This is the shoe-like shell of a toy robot's right foot, fixed to a leg that rocks 2.6° each way about its wheel's axle. In mm (x out from the middle, y back, z above the floor), the wheel is 24 across at y −12, z 12, x 35 to 42; a 13 mm heel roller at y 26, z 6.5, x 15.5 to 43.5 hangs from the torso, so the foot moves 3.4 each way past it. The roller's hood hangs there too, x 12.4 to 44: its aprons reach from y 12.5 to 36.9, with their undersides at z 6 ahead and 7.2 behind, and shut the sole's window to fingers. The leg enters from above at y −15 to 17.5, out to x 48.4, with a 26 mm ankle disc at y 1, z 32 and a lip behind it at z 36 to 40; its cover closes the inner side at x 6.8 to 8.6 and offers screws at x 37, at y/z −43/11.2 and 31/23. A toe trim has a 1.5 mm tab at y −32. The foot must clear the floor, stay on under a 70 N downward pull and not nip fingers at the roller; 100,000 a year.

The leg's cover closes the inner side, so I leave the foot open there. One core then forms the inside, and every opening follows its pull, without a slide. It is ABS with a 1.8 mm wall.

- **Floor:** the sole is flat from y −24 to 14, at 2.6 mm on the inner side. Its rear end dips 26 × sin 2.6° = 1.2 mm, which leaves 1.4 mm. Toe and heel rise to about 4.5 mm because they swing further.
- **Wheel:** its window is 22.4 mm long and moves with it.
- **Roller:** its window is 20.9 mm long, for 13 mm plus the stride both ways. The hood's aprons lie about 1.5 mm above the sole's inner face at mid-stride, and at most 3 mm as the foot rocks, and stop a fingertip there. The window's outer edges are bevelled, so they lift a fingertip off.
- **Pull:** the roof rests on the leg's lip at the rear, and two 4.6 mm bosses take the cover's screws.
- **Ankle:** the disc passes through a 26.4 mm opening in the outer side.

The part in CadQuery (millimetres):

```python
"""Right foot: drawn as the left one, with x out from the middle, then mirrored, so that it lies at negative x."""

import math
import cadquery as cq

WALL = 1.8
BOSS_DRAFT = 0.6
GAP = 0.1
PILOT_D = 1.8
BOSS_D = 4.6
LEG_IN, LEG_CREASE_X, LEG_OUT = 6.8, 41.7, 48.4
LEG_TOP = 70.4
LEG = [(-14.9, 29), (17.5, 29), (17, 42, 40), (15.4, 53, 40), (15, LEG_TOP), (-17, LEG_TOP), (-20.5, 58, 30), (-20.5, 46, 30)]
LEG_SIDE = [(-11, 29.5), (13.5, 29.5), (13, 42, 40), (11.6, 53, 40), (11.2, LEG_TOP - 0.4), (-13, LEG_TOP - 0.4), (-15.5, 58, 30), (-15.5, 46, 30)]
ANKLE = (1, 32)
ANKLE_D = 26
SOLE_Z = 2.6
FOOT = [(7, [(-52, 4.7, 1.2), (-24, SOLE_Z), (14, SOLE_Z), (42.3, 4.4, 2.5), (43.5, 14, 40), (40.8, 33.8, 2), (12.6, 43.1), (-12, 31.7), (-49.6, 19.4), (-52.4, 16.3)]),
        (41, [(-49.3, 5, 1.2), (-24, 3), (14, 3), (41.8, 4.8, 2.5), (43, 14, 40), (40.3, 33.4, 2), (12.6, 42.7), (-12, 31.3), (-47.4, 19.2), (-49.8, 16)]),
        (47.5, [(-46.6, 5.1, 1.2), (-24, 3.1), (14, 3.1), (41.7, 4.9, 2.5), (42.9, 14, 40), (40.2, 33.3, 2), (12.6, 42.6), (-12, 30.4), (-45.4, 18.4), (-47, 15.6)]),
        (59, [(-42, 5.2, 1.2), (-24, 3.3), (14, 3.3), (41.4, 5.1, 2.5), (42.5, 11.5, 20), (41.2, 20.5, 2), (12.6, 29.8), (-12, 27), (-41, 16.6), (-42.3, 14)])]
FOOT_SIDE = [(48.4, -47), (57.6, -3), (50.5, 44)]  # the outer side seen from above: an arc
TOE_TAB_Y = -32
FOOT_SCREWS = [(-43, 11.2), (31, 23)]
FOOT_JOINT_X = 37
ROLLER, ROLLER_D, ROLLER_X = (26, 6.5), 13, (15.5, 43.5)
STRIDE = 3.4  # how far a sole moves each way
WHEEL_D = 24
WHEEL = (-12, WHEEL_D / 2)
WHEEL_X = (35, 42)


def rect(a0, a1, b0, b1):
    return [(a0, b0), (a1, b0), (a1, b1), (a0, b1)]


def rise(length, angle):
    return abs(length) * math.tan(math.radians(angle))


def corners(outline):
    """Each corner with its radius and the directions that arrive and leave."""
    spots = [cq.Vector(p[0], p[1], 0) for p in outline]
    for k, p in enumerate(outline):
        yield spots[k], p[2] if len(p) > 2 else 0, (spots[k] - spots[k - 1]).normalized(), (spots[(k + 1) % len(spots)] - spots[k]).normalized()


def inset(outline, by):
    """The outline moved inward."""
    moved = []
    for spot, radius, arrives, leaves in corners(outline):
        new = spot + cq.Vector(0, 0, by / (1 + arrives.dot(leaves))).cross(arrives + leaves)
        moved.append((new.x, new.y, radius and max(radius - by * math.copysign(1, arrives.cross(leaves).z), 0.5)))
    return moved


def profile(x, outline):
    """The outline as a wire of lines and arcs, square to x."""
    bends = []
    for spot, radius, arrives, leaves in corners(outline):
        half = math.acos(min(arrives.dot(leaves), 1)) / 2
        run = radius * math.tan(half)
        bends.append((spot - arrives * run, spot + leaves * run, arrives))
    edges = []
    for (start, end, arrives), following in zip(bends, bends[1:] + bends[:1]):
        if (end - start).Length > 1e-6:
            edges.append(cq.Edge.makeTangentArc(start, arrives, end))
        edges.append(cq.Edge.makeLine(end, following[0]))
    return cq.Wire.assembleEdges(edges).moved(cq.Location(cq.Plane.named("YZ", (x, 0, 0))))


def slab(start, end, points):
    """A polygon extruded along x; its sides lean in from the start by the draft angle."""
    return cq.Workplane("YZ", origin=(start, 0, 0)).polyline(points).close().extrude(end - start, taper=BOSS_DRAFT)


def rod(start, end, spot, d, lean=0):
    """A boss, peg or hole along x, d across at its start."""
    length = end - start
    base, way = cq.Vector(start, *spot), cq.Vector(1, 0, 0)
    if lean:
        return cq.Workplane(obj=cq.Solid.makeCone(d / 2, d / 2 - rise(length, lean), length, base, way))
    return cq.Workplane(obj=cq.Solid.makeCylinder(d / 2, length, base, way))


def post(tip, root, spot, d):
    """A drafted boss, d across at its tip."""
    return rod(tip, root, spot, d, -BOSS_DRAFT)


def pilot(mouth, floor, spot, d=PILOT_D):
    """The pilot hole of a tapping screw, with its lead-in."""
    return rod(mouth, floor, spot, d, BOSS_DRAFT).union(rod(mouth, mouth + 0.3, spot, d + 0.6, 45))


def skin(*sections):
    """A faceted body through (place, outline) sections."""
    return cq.Workplane(obj=cq.Solid.makeLoft([profile(x, outline) for x, outline in sections], True))


def foot_body(wall=0.0):
    start, middle, end = [(x - wall, y) for x, y in FOOT_SIDE]
    sections = [(x - (wall / 3 if k else 0), inset(outline, wall * (1.3 if k == 3 else 1))) for k, (x, outline) in enumerate(FOOT)]
    return (
        cq.Workplane("XY")
        .moveTo(*start)
        .threePointArc(middle, end)
        .lineTo(end[0] - 2, 60)
        .lineTo(0, 60)
        .lineTo(0, -60)
        .lineTo(start[0] - 4, -60)
        .close()
        .extrude(50)
        .intersect(skin(*sections))
    )


def sole_gaps():
    """Where wheel and roller come through the sole: y from, y to, and how far across."""
    return [(WHEEL[0] - 10.8, WHEEL[0] + 10.8, WHEEL_X[1] + 1.2), (ROLLER[0] - ROLLER_D / 2 - STRIDE - 0.3, ROLLER[0] + ROLLER_D / 2 + STRIDE, ROLLER_X[1] + 1.1)]


def deep(outline):
    """The leg's outline, carried 3 further down."""
    return [outline[0], *((y, z - 3) for y, z, _ in outline[:2]), *outline[1:]]


def foot_notches():
    """The openings that run out at the foot's open side: leg, wheel, roller and the toe plate's tab."""
    leg = skin((LEG_IN - 1, deep(inset(LEG, -2 * GAP))), (LEG_CREASE_X, deep(inset(LEG, 0.25))), (LEG_OUT + GAP, deep(inset(LEG_SIDE, -1.5 * GAP))))
    (w0, w1, wheel_end), (r0, r1, roller_end) = sole_gaps()
    wheel = slab(LEG_IN - 1, wheel_end, rect(w0 - 0.4, w1 + 0.4, 1, 6))
    # The edges of the roller's window are bevelled outside, so that they lift a fingertip off and don't nip it
    bevel = slab(LEG_IN - 1, roller_end, [(r0 - 4.8, 1), (r1 + 6.6, 1), (r1 - 2.7, 7.3), (r0 + 4, 6.8)])
    window = slab(LEG_IN - 1, roller_end, rect(r0 - 0.4, r1 + 0.4, 3, 7.5))
    tab = slab(LEG_IN - 1, 20, rect(TOE_TAB_Y - 1.1, TOE_TAB_Y + 1.1, 21, 27))
    return [leg, wheel, bevel, window, tab]


def make_left_foot():
    foot = foot_body().cut(foot_body(WALL))
    # Bosses, ended where they run into a wall
    room = foot_body(WALL / 2)
    for spot in FOOT_SCREWS:
        foot = foot.union(post(FOOT_JOINT_X, 60, spot, BOSS_D).intersect(room))
    for notch in foot_notches():
        foot = foot.cut(notch)
    foot = foot.cut(rod(LEG_CREASE_X - 2, 62, ANKLE, ANKLE_D + 4 * GAP))
    for spot, end in zip(FOOT_SCREWS, (47, 50)):
        foot = foot.cut(pilot(FOOT_JOINT_X, end, spot))
    return foot


part = make_left_foot()

result = part.mirror("YZ")
```
